This shaft carries the rotor, brake hub and encoder of a robot servo motor and drives a gear. Along the axis from the mounting face, minus being ahead: gear seat 22 h6 from -58 to -18 with a 6 x 6 x 32 key and M6 end thread; a 25 mm shaft seal from -14 to -7; front bearing, 25 mm bore, -5 to 10, to be held both ways; rotor stack, 35.95 mm bore with a tab 6 mm wide, shrunk on to a 36 mm seat, 14 to 75; brake hub, 25 mm bore with an 8 x 7 x 20 key, 85.5 to 107.5; rear bearing, 20 mm bore, 111 to 125; encoder hub on a 1 to 10 taper, 12 mm at 138.5, drawn on by an M3 screw. It sees 690 N across at -38, 340 N along, 23 N·m from the rotor and 26 N·m from the brake, at up to 3,000 rpm. We need 12,000 a year.

Everything is threaded on from one end or the other, so the diameters step down both ways from a 40 mm collar ahead of the rotor. It is turned from C45 bar; seats and taper are ground, and the seal's track is hardened. It is ground between centres, so the M6 and M3 holes have 60° countersinks, 9.6 and 5.3 mm across, which take the first 3.1 and 2 mm of their threads. A wheel can't cut a sharp inside corner, so each ground seat has a relief at its shoulder, 0.2 mm deep and 1.2 mm wide, with its corner rounded 0.2 mm. At 1 mm wide, the relief would just touch the end of the brake key's seat and leave a feather edge there.

- A 31 mm shoulder backs the front bearing, and a circlip groove lies ahead of it, so thrust is held both ways.
- That groove, 23.9 mm across, is the sharpest notch near the front bearing: 690 x 33 / 1,340 = 17 MPa in bending before the notch effect. The relief at the 31 mm shoulder has a rounder corner and sees at most 690 x 40.5 / 1,460 = 19 MPa.
- The seal's track, from -17 to the circlip groove, is ground to 24.95 mm, so that the front bearing slides over it freely. At the journal's 25.004 mm, the bearing would be pressed on along the track and could score it lengthwise, and a score lets oil past the lip toward the brake. A 25 mm seal takes shafts down to 24.87 mm.
- The rotor seat has a keyway 2.5 mm deep for the tab. Its round end stops 0.25 mm short of the collar, clear of the relief's corner. That leaves it 5.98 mm wide where the first sheet begins, and the tabs are stamped 5.94 mm wide.
- The brake hub seats on 24.98 mm, so it slides on by hand. A shoulder and a second circlip hold it, and its key lies 4 mm deep.
- Bearing journals are 0.004 mm over nominal, for a light press.

The model, in build123d:

```python
"""Shaft."""

import functools
from build123d import *

LEAD_IN = 0.5
PITCH = {2.5: 0.45, 3: 0.5, 4: 0.7, 5: 0.8, 6: 1}
CORE_D = {2.5: 2.05, 3: 2.5, 4: 3.3, 5: 4.2, 6: 5}
FRONT_BEARING = (25, 52, 15, 33.6)  # 6205: bore, outside, width, inner ring
FRONT_BEARING_AT = -5
RETAINER_AT = FRONT_BEARING_AT + FRONT_BEARING[2]
SHEET_T = 0.5
SHEETS = 110
CORE_AT, CORE_L = 17, SHEET_T * SHEETS
CORE_END_AT = CORE_AT + CORE_L
SEAT_D = 36
TAB_W = 6
TAB_DEEP = 2.5
END_PLATE_T = 3
TIP_AT, END_D, END_L, END_THREAD, END_SHOULDER_D = -58, 22, 40, 14, 24.4
OUTPUT_KEY, BRAKE_KEY = (6, 6, 32, 3.5), (8, 7, 20, 4)  # DIN 6885 A for shafts of 22 and 25: width, height, length, depth of the seat
KEY_TIGHT = 0.02  # P9
COLLAR_D, SHOULDER_D = 40, 31
CLIP_GROOVE_D = 23.9
CLIP_GROOVE_W = 1.3
SEAL_TRACK_D = 24.95  # the front bearing slides over it freely and can't score it
UNDERCUT_W, UNDERCUT_DEEP = 1.2, 0.2  # the relief where a ground seat meets its shoulder
END_CENTRE_D, STUB_CENTRE_D = 9.6, 5.3  # 60 degree countersinks in the M6 and M3 holes, for grinding between centres
BEARING_TIGHT = 0.004
REAR_BEARING = (20, 47, 14, 28.6)  # 6204
REAR_BEARING_AT = 111
STUB_D, TAPER_AT, TAPER_L, TAPER, STUB_THREAD = 12, 138.5, 9, 1 / 10, 9
STUB_END_AT = TAPER_AT + TAPER_L
HUB_AT = 85.5
HUB_L = 22


def outline(points, plane=Plane.XY):
    """A face through the points; a third number rounds that corner."""
    with BuildSketch(plane) as face:
        with BuildLine():
            Polyline(*[p[:2] for p in points], close=True)
        make_face()
        for x, y, r in (p for p in points if len(p) > 2):
            fillet(face.vertices().sort_by_distance((x, y, 0))[0], r)
    return face.sketch


def half_section(points):
    """The half section of a round piece, from (radius, z)."""
    return outline(points, Plane.XZ)


def hole_section(d, depth, core=None, point=True):
    """A blind hole down from z = 0; with a core it is tapped, and the drill goes 1.5 pitches further."""
    if core:
        deep = depth + drill_over(d)
        return [(0, 0), (d / 2, 0), (d / 2, -depth), (core / 2, -depth), (core / 2, -deep), (0, -deep - 0.3 * core)]
    return [(0, 0), (d / 2, 0), (d / 2, -depth), (0, -depth - 0.3 * d * point)]


def drill_over(d):
    return round(1.5 * PITCH[d] + 0.1, 1)


@functools.cache
def blind(d, depth, tapped=False, point=True):
    with BuildPart() as hole:
        revolve(half_section(hole_section(d, depth, CORE_D[d] if tapped else None, point)), Axis.Z)
    return hole.part


def on(z, places, down=False):
    """Places on the plane at z; down turns them over, for holes that enter from below."""
    return [Location((x, y, z), (180 * down, 0, 0)) for x, y in places]


FRONT_JOURNAL, REAR_JOURNAL, HUB_SEAT_D = FRONT_BEARING[0] + BEARING_TIGHT, REAR_BEARING[0] + BEARING_TIGHT, FRONT_BEARING[0] - 0.02
COLLAR_AT, SEAT_END_AT = CORE_AT - END_PLATE_T, CORE_END_AT + END_PLATE_T + 1
TAB_WAY = (CORE_AT + 0.25, SEAT_END_AT + 1)  # its round end stays clear of the collar and of the relief's corner
CLIP_GROOVES = (FRONT_BEARING_AT - CLIP_GROOVE_W, HUB_AT + HUB_L)
KEYSEATS = ((TIP_AT + END_L / 2 - 1, END_D, OUTPUT_KEY), (HUB_AT + HUB_L / 2, HUB_SEAT_D, BRAKE_KEY))  # middle, on the diameter, key
TRACK_END_AT = CLIP_GROOVES[0] + CLIP_GROOVE_W / 2  # the step up to the journal vanishes in the groove


def undercut(d, shoulder, way):
    """The end of a ground seat, from the seat to the round corner at its shoulder; way points from the shoulder to the seat."""
    floor = d / 2 - UNDERCUT_DEEP
    return [(d / 2, shoulder + way * UNDERCUT_W), (floor, shoulder + way * UNDERCUT_W / 2), (floor, shoulder, UNDERCUT_DEEP)]


SHAFT_FRONT = [(END_D / 2 - 1, TIP_AT), (END_D / 2, TIP_AT + 1), *undercut(END_D, TIP_AT + END_L, -1), (END_SHOULDER_D / 2, TIP_AT + END_L), (SEAL_TRACK_D / 2, TIP_AT + END_L + 1),
               (SEAL_TRACK_D / 2, TRACK_END_AT), (FRONT_JOURNAL / 2, TRACK_END_AT), *undercut(FRONT_JOURNAL, RETAINER_AT, -1),
               (SHOULDER_D / 2, RETAINER_AT), (SHOULDER_D / 2, RETAINER_AT + 1.5), (COLLAR_D / 2, RETAINER_AT + 1.5)]
SHAFT_REAR = [((STUB_D - TAPER * TAPER_L) / 2, STUB_END_AT), (STUB_D / 2, TAPER_AT), (STUB_D / 2, REAR_BEARING_AT + REAR_BEARING[2] + 0.5), (REAR_JOURNAL / 2 - LEAD_IN, REAR_BEARING_AT + REAR_BEARING[2] + 0.5),
              (REAR_JOURNAL / 2, REAR_BEARING_AT + REAR_BEARING[2]), *undercut(REAR_JOURNAL, REAR_BEARING_AT, 1), (HUB_SEAT_D / 2 - 0.3, REAR_BEARING_AT), (HUB_SEAT_D / 2, REAR_BEARING_AT - 0.3), *undercut(HUB_SEAT_D, HUB_AT, 1),
              (SHOULDER_D / 2 - 0.5, HUB_AT), (SHOULDER_D / 2 - 0.5, SEAT_END_AT), (SEAT_D / 2 - LEAD_IN, SEAT_END_AT), (SEAT_D / 2, SEAT_END_AT - 1), *undercut(SEAT_D, COLLAR_AT, 1), (COLLAR_D / 2, COLLAR_AT)]

with BuildPart() as shaft:
    revolve(half_section([(0, TIP_AT), *SHAFT_FRONT, *SHAFT_REAR[::-1], (0, STUB_END_AT)]), Axis.Z)
    for z in CLIP_GROOVES:
        revolve(half_section([(CLIP_GROOVE_D / 2, z), (14, z), (14, z + CLIP_GROOVE_W), (CLIP_GROOVE_D / 2, z + CLIP_GROOVE_W)]), Axis.Z, mode=Mode.SUBTRACT)
    for middle, d, (wide, high, long, deep) in KEYSEATS:
        with BuildSketch(Plane.XZ.offset(deep - d / 2)):
            with Locations((0, middle)):
                SlotOverall(long, wide - KEY_TIGHT, rotation=90)
        extrude(amount=-high, mode=Mode.SUBTRACT)
    with BuildSketch(Plane.XZ.offset(TAB_DEEP - SEAT_D / 2)):  # keyway for the sheets' tabs
        with Locations((0, sum(TAB_WAY) / 2)):
            SlotCenterToCenter(TAB_WAY[1] - TAB_WAY[0], TAB_W, rotation=90)
    extrude(amount=-COLLAR_D / 2, mode=Mode.SUBTRACT)
    with Locations(on(TIP_AT, [(0, 0)], down=True)):
        add(blind(6, END_THREAD, tapped=True), mode=Mode.SUBTRACT)
    with Locations((0, 0, STUB_END_AT)):
        add(blind(3, STUB_THREAD, tapped=True), mode=Mode.SUBTRACT)
    for z, d, way in ((TIP_AT, END_CENTRE_D, 1), (STUB_END_AT, STUB_CENTRE_D, -1)):  # centres
        revolve(half_section([(0, z), (d / 2, z), (0, z + way * d / 2 * 3**0.5)]), Axis.Z, mode=Mode.SUBTRACT)

result = shaft.part
```
